A plastic bowl needs a hard, round outlet in which a rubber plug can seal, and this bush provides it. It goes in from inside the bowl through an 82.3 mm hole. The datum is the flat outer face of the wall, which is 8.5 mm thick there and faced to 95 mm diameter on the inside. An O-ring, 82 mm inside with a 5 mm cord, seals on the inner face and is to be squeezed to 3.8 mm. Outside, a chute with an M82 x 1.5 thread tightens with 40 N m against the bush's end, 14 mm beyond the datum. The plug's body is 75.5 mm, its soft lip 76.8 mm. The bush must be held from inside while the chute is turned. Wet grit passes through it. We build 500 a year.

I turn it from thick stainless tube, with thread, end face, seal face and bore in one chucking, so that they run true to each other.

The bore is 76.2 mm: the slack plug's body has 0.35 mm a side, while its lip still drags. The outside is 82 mm, threaded over the last 16 mm. That leaves about 2 mm under the thread, ample for the 2.4 kN that 40 N m produces.

A flange 94 mm across and 4 mm thick covers the O-ring. Its underside lies 8.5 + 3.8 = 12.3 mm inside the datum, so the length sets the squeeze once the chute meets the bush's end, and the fitter can't overtighten the plastic. Two slots across the flange, 10 mm wide and 2 mm deep, take a flat bar to hold it. The inner mouth has a 1.5 mm lead for the parts, and the finished bush is passivated.

The model, in FreeCAD:

```python
"""Chute throat. A flanged bush that goes through the wall from inside; the plug seals in its bore."""

import FreeCAD as App
import Part
from FreeCAD import Vector

CHUTE_CHAMFER = 0.5
CHUTE_LEAD = 1.5
THROAT_D = 82
THROAT_BORE = 76.2
THROAT_OUT = 14
THROAT_FLANGE_D, THROAT_FLANGE_T, THROAT_SLOT_W, THROAT_SLOT_DEPTH = 94, 4, 10, 2  # a flat bar in the slots holds it while the chute is turned
CHUTE_SEAL_FITTED = 3.8
CHUTE_SEAT_T = 8.5
THROAT_IN = CHUTE_SEAT_T + CHUTE_SEAL_FITTED + THROAT_FLANGE_T
STUD_CHAMFER = 1


def turned(corners):
    """A section revolved about z."""
    points = [Vector(r, 0, z) for r, z in corners]
    section = Part.Face(Part.makePolygon(points + points[:1]))
    return section.revolve(Vector(0, 0, 0), Vector(0, 0, 1), 360)


r, bore, flange, edge, under = THROAT_D / 2, THROAT_BORE / 2, THROAT_FLANGE_D / 2, CHUTE_CHAMFER, THROAT_FLANGE_T - THROAT_IN
throat = turned([(bore, CHUTE_LEAD - THROAT_IN), (bore + CHUTE_LEAD, -THROAT_IN), (flange - edge, -THROAT_IN), (flange, edge - THROAT_IN),
                 (flange, under), (r, under), (r, THROAT_OUT - STUD_CHAMFER), (r - STUD_CHAMFER, THROAT_OUT),
                 (bore, THROAT_OUT)])
slot_length = THROAT_FLANGE_D + 2
slots = Part.makeBox(slot_length, THROAT_SLOT_W, THROAT_SLOT_DEPTH,
                     Vector(-slot_length / 2, -THROAT_SLOT_W / 2, -THROAT_IN))

result = throat.cut(slots)
Part.show(result)
```
